A servo motor's front ball bearing sits in an aluminium shield, and its outer ring must be held against creeping and against 98 N of shaft thrust toward the rear. Taking the shield's screw seat as z = 0, the ring (52 mm outside, 43.4 mm inside) stands 0.15 mm proud; three M4 holes, threaded only from 8 mm down, lie on a 77 mm circle at 90°, 210° and 330°, at the floor of a round recess 89.2 mm wide and 1.1 mm deep that can centre the part. The bearing's seal and its turning inner ring must stay untouched, and above the screws the windings begin 5.5 mm from the seat, so part and screw heads together must stay below that; 20,000 are needed a year.

A flat part with holes is a stamping. It is 2.5 mm of S355, zinc plated, whose yield point suits a plate that is bent as it is tightened: the ring stands 0.15 mm proud, so the screws draw the plate down and it nips even a narrow bearing.

The 44 mm bore leaves a band 4 mm wide on the outer ring and stays clear of the seal. The disc is 66 mm across; only three lobes of 6 mm radius reach out to the screws. They span 89 mm and locate in the 89.2 mm recess, so the 4.5 mm holes need not centre anything. Proud ring and plate take 2.65 mm of the 5.5 mm, which leaves room for low button heads of 2.2 mm.

The part in build123d (millimetres):

```python
"""Bearing plate. Clamps the front bearing's outer ring.

Here z = 0 is its underside, which lies on the proud ring, 0.15 above the screw seat, until the screws are tightened.
"""

from math import cos, hypot, radians, sin
from build123d import *

CLEAR = {2.5: 2.9, 3: 3.4, 4: 4.5, 5: 5.5}
PLATE_PCD = 77
PLATE_ANGLES = (90, 210, 330)
PLATE_T, PLATE_BORE, PLATE_D, PLATE_LOBE = 2.5, 44, 66, 6


def polar(radius, angle):
    return radius * cos(radians(angle)), radius * sin(radians(angle))


def on_circle(pcd, angles):
    return [polar(pcd / 2, angle) for angle in angles]


PLATE_HOLES = on_circle(PLATE_PCD, PLATE_ANGLES)


def plate_outline():
    with BuildSketch() as sketch:
        Circle(PLATE_D / 2)
        with PolarLocations(PLATE_PCD / 4, len(PLATE_ANGLES), PLATE_ANGLES[0]):
            SlotCenterToCenter(PLATE_PCD / 2, 2 * PLATE_LOBE)
        fillet([v for v in sketch.vertices() if abs(hypot(v.X, v.Y) - PLATE_D / 2) < 0.01], PLATE_LOBE / 2)
    return sketch.sketch


with BuildPart() as plate:
    extrude(plate_outline(), PLATE_T)
    Hole(PLATE_BORE / 2)
    with Locations(PLATE_HOLES):
        Hole(CLEAR[4] / 2)

result = plate.part
```
